This shaft joins a moulded gear to a moulded robot wheel. Measure from the gear's outer face, positive toward the wheel.

The gear reaches from 0 to -8 mm and the wheel's hub starts at +22 mm. Both have 2.98 mm bores and need a press fit that carries 0.3 N m when the wheel jams. The wheel's bore is 7.3 mm deep at that size, then 2.65 mm to a blind end at +35.8 mm.

The housing supports the shaft in a 4.15 mm bore from +16.5 to +21.5 mm, and in a 2.75 mm bore that begins at -8.2 mm and is open beyond. The shaft turns at 87 rpm, greased. The wheel carries 2.5 N. 4,000 a year.

I turn it from 4 mm bright bar, which needs no turning where it runs in the outer bearing. Free-cutting steel suits the many small cuts, and the finished part is nickel plated.

Each end steps down to a 3 mm seat, 7 mm long, which is knurled so that its crests bite into the plastic bores. The knurl is DIN 82 RAA 0.6, rolled full, with crests at 3.18 to 3.3 mm and roots down to 2.7 mm. The program draws the seats plain, so the workshop drawing must call for it. The shoulders are 22 mm apart and set the places of gear and wheel. Beyond each seat is a plain 2.6 mm tip, 6 mm long. At one end it is the journal of the inner bearing; at the other it enters the wheel first, and the 2.65 mm bore guides it once the knurl is about 1 mm in.

Both ends are alike, so the same cuts make both and the shaft can't be fitted the wrong way round. The length is 48 mm, which stops 0.8 mm short of the wheel's blind end.

The seats are the weakest place in torsion, at the 2.7 mm roots of the knurl: 300 N mm / 3.86 mm³ = 78 MPa, low for this steel.

The part in CadQuery (millimetres):

```python
"""Axle. Both ends alike: a plain tip, a seat (its knurl isn't drawn) and a shoulder, for the gear and for the wheel.

z = 0 is the tip at the gear's end, so the gear's outer face lies at z = 13; z runs toward the wheel.
"""

import cadquery as cq

AXLE_D = 4
AXLE_L = 48
SEAT_D = 3
SEAT_L = 13
TIP_D = 2.6
TIP_L = 6
AXLE_CHAMFER = 0.3
LEAD_IN = 0.3

end = [(0, 0), (TIP_D / 2 - AXLE_CHAMFER, 0), (TIP_D / 2, AXLE_CHAMFER), (TIP_D / 2, TIP_L), (SEAT_D / 2, TIP_L + LEAD_IN), (SEAT_D / 2, SEAT_L),
       (AXLE_D / 2 - 0.2, SEAT_L), (AXLE_D / 2, SEAT_L + 0.2)]
axle = (
    cq.Workplane("XZ")
    .polyline(end + [(r, AXLE_L - z) for r, z in end[::-1]])
    .close()
    .revolve(360, (0, 0), (0, 1))
)

result = axle
```
